A survey camera hangs in a drone's nose on four rubber dampers, which keep the rotors' buzz out of the pictures. Something must join the camera to the dampers, and come out with it when the crew changes cameras.

From the camera's axis, x aft and y sideways:
- Camera: 84 mm across, hanging below, with four M3 threads, 7 deep, on a 50 mm circle at 45° to the axes.
- Dampers: 13 across, with M3 threads 5 deep in their tops, at x ±37 and y ±39, level with the camera's top.
- Payload: up to 1 kg, at 3 g in a hard landing.
- Room: x from -46 to 50, y ±48; it is lifted out upward.
- Screws are reached from above.
- 200 a year.

The dampers' tops and the camera's top are level, so a flat plate joins them. At 3 g a 1 kg camera pulls 7.4 N on each corner, about 29 mm from its nearest camera screw. Across some 30 mm of a 2 mm plate that makes around 11 MPa, small for phenolic laminate, which is also stiff, light and quick to rout.

The plate measures 87 x 91 mm. Its edge runs 6.5 mm outside the centres of the damper holes, and the corners have the same radius, so it just covers the 13 mm dampers and stays inside the room on every side. All eight screw holes are 3.4 mm, free for M3. At 2 mm thick, an M3 x 8 reaches 6 into the camera and an M3 x 6 reaches 4 into a damper, so neither bottoms. There is a 30 mm hole in the middle.

The model, in CadQuery:

```python
"""Camera plate."""

import math
import cadquery as cq

SIDES = (-1, 1)  # left, right
PLATE = 2
CAMERA_BOLTS = 50
DAMPER_GRID = (74, 78)


def grid(size):
    """The corners of a centred rectangle."""
    return [(a * size[0] / 2, b * size[1] / 2) for a in SIDES for b in SIDES]


def bolt_circle(d):
    return grid((d / math.sqrt(2),) * 2)


plate = (
    cq.Workplane("XY")
    .rect(DAMPER_GRID[0] + 13, DAMPER_GRID[1] + 13)
    .extrude(PLATE)
    .edges("|Z")
    .fillet(6.5)
)
holes = (
    cq.Workplane("XY")
    .circle(15)
    .pushPoints(grid(DAMPER_GRID) + bolt_circle(CAMERA_BOLTS))
    .circle(1.7)
    .extrude(PLATE)
)

result = plate.cut(holes)
```
